- Two of these, one on each side of a robot, take the forks of a lift truck when the robot is unloaded or moved.
- Forks: up to 125 wide and 50 thick, entering level from either end.
- Each pocket stands against an upright steel plate, 15 thick and 350 or more wide, which is bolted to the robot.
- Load: half of about 1,450 kg, 7 kN upward from the fork, along the whole length; allow double for bumps.
- The pocket must guide the fork for at least 350 mm, and must keep it from slipping out sideways.
- It stays on the robot for life, outdoors during transport.
- Number: 800 a year.

A closed section guides the fork on all sides and needs no making, so I saw it from standard rectangular tube, 150 × 100 × 8. Inside it measures 134 × 84, which leaves a 125 × 50 fork 9 mm of side play and 34 in height for a driver who is slightly off.

The fork lifts on the upper wall. The tube is held along one side only, so its outer wall passes part of the lift down to the floor. With 7 kN, doubled by a bump, in the middle of the 142 mm span, the moment beside the plate is roughly 14,000 × 142 / 4 = 497 N m. Over 350 mm of 8 mm wall, the least that the plate holds, that is about 133 N/mm², inside S235's 235. A wall of 5 would reach about 350, half as much again as S235 bears before it takes a set. A test lift at double load must still show that the wall takes no set.

The length of 420 gives the 350 of guidance that is asked, with some to spare. S235 welds readily to the plate. The sawn ends are broken by 0.3, and tube and plate are painted together.

The part in CadQuery (millimetres):

```python
"""Fork pocket."""

import cadquery as cq

TUBE_CORNER = 12  # more than the wall, so that the inside is rounded too
DEBURR = 0.3  # chamfer on the sawn edges, which are filed and brushed by hand before their coat
POCKET = (420, 150, 100)
POCKET_WALL = 8  # 5 would take a set when a bump doubles the load


def rounded_bar(length, width, height, radius):
    return cq.Workplane("XY").box(length, width, height).edges("|X").fillet(radius)


def box_tube(length, width, height, wall, radius):
    bore = rounded_bar(length, width - 2 * wall, height - 2 * wall, radius - wall)
    return rounded_bar(length, width, height, radius).cut(bore)


def make_fork_pocket():
    tube = box_tube(*POCKET, POCKET_WALL, TUBE_CORNER)
    return tube.faces("<X or >X").edges().chamfer(DEBURR)


result = make_fork_pocket()
```
